The nut turns a lead screw's rotation into the stroke of an actuator's push rod. Lengths are from the face that pushes the rod.

- Screw: Tr12 x 3, rolled steel, greased, about 100 rpm.
- Rod: a tube of 20 mm, with an M17 x 1 thread inside, 16 mm deep. A 1.2 mm plate with a 17.2 mm hole is clamped between rod and nut, and has to be centred.
- The nut slides in an aluminium tube with a 26.4 mm bore, which may come out 0.25 mm small. Two ribs in it, 4.6 mm round and centred 14.1 mm to each side of the axis, must keep the nut from turning.
- There are 13 mm of room behind the face.
- A magnet, 8 across and 5 thick, points down into an open channel in the tube. Its centre is 5.2 mm behind the face, and its outer end 13.2 mm from the axis.
- Thrust 2,500 N both ways, with 2.9 N m of torque.
- Yearly need: 2,000.

Sliding under load on a steel thread asks for bronze. The piece is turned from phosphor bronze bar, with a 12 mm head for guidance and a 14 mm neck that screws into the rod. The Tr12 thread runs through all 26 mm: about 8.7 turns with 430 mm² of flank, so 2,500 N presses with under 6 MPa.

The head is 25.8 mm across, which still passes a bore of 26.15, and its edges are ramped by 1 mm. Two milled grooves of 5.2 mm fit over the ribs. At a radius of about 12.5 mm each takes 115 N from the torque.

On the neck, the first millimetre stays plain at 17 mm to centre the plate. A relief of 15.6 mm follows, where the thread tool runs out; it is the thinnest section, at 37 MPa. The magnet's seat is milled to 8.1 mm with its floor 8.2 mm from the axis, leaving nearly 2 mm of bronze over the screw thread.

CAD program (CadQuery, mm):

```python
"""Drive nut; z = 0 is the head's rear face, the face that pushes the rod is at z = 12, and the magnet points to -y."""

import cadquery as cq

SCREW_D = 12
RIB_AT = 14.1
RIB_GROOVE = 5.2
NUT_HEAD = 12
NUT_NECK = 14
NUT_D = 25.8
NUT_RAMP = 1
MAGNET_SEAT = 8.1
MAGNET_FLOOR = -8.2
MAGNET_AT = 6.8
STRIKER_PILOT = 1
ROD_THREAD = 17
RELIEF_D = 15.6
RELIEF_W = 2
RIBS = [(-RIB_AT, 0), (RIB_AT, 0)]


def turned(profile):
    """A round piece about z from its (radius, z) outline."""
    return cq.Workplane("XZ").polyline(profile).close().revolve(360, (0, 0, 0), (0, 1, 0))


def nut_profile(bore=SCREW_D):
    head, neck, pilot, end = NUT_D / 2, ROD_THREAD / 2, NUT_HEAD + STRIKER_PILOT, NUT_HEAD + NUT_NECK
    return [(bore / 2, 0), (head - NUT_RAMP, 0), (head, NUT_RAMP), (head, NUT_HEAD - NUT_RAMP), (head - NUT_RAMP, NUT_HEAD), (neck, NUT_HEAD), (neck, pilot),
            (RELIEF_D / 2, pilot), (RELIEF_D / 2, pilot + RELIEF_W), (neck, pilot + RELIEF_W), (neck, end - 0.7), (neck - 0.7, end), (bore / 2, end)]


rib_grooves = cq.Workplane("XY").pushPoints(RIBS).circle(RIB_GROOVE / 2).extrude(NUT_HEAD)
magnet_seat = (
    cq.Workplane("XZ", origin=(0, MAGNET_FLOOR, MAGNET_AT))
    .circle(MAGNET_SEAT / 2)
    .extrude(NUT_D / 2)
)

result = turned(nut_profile()).cut(rib_grooves).cut(magnet_seat)
```
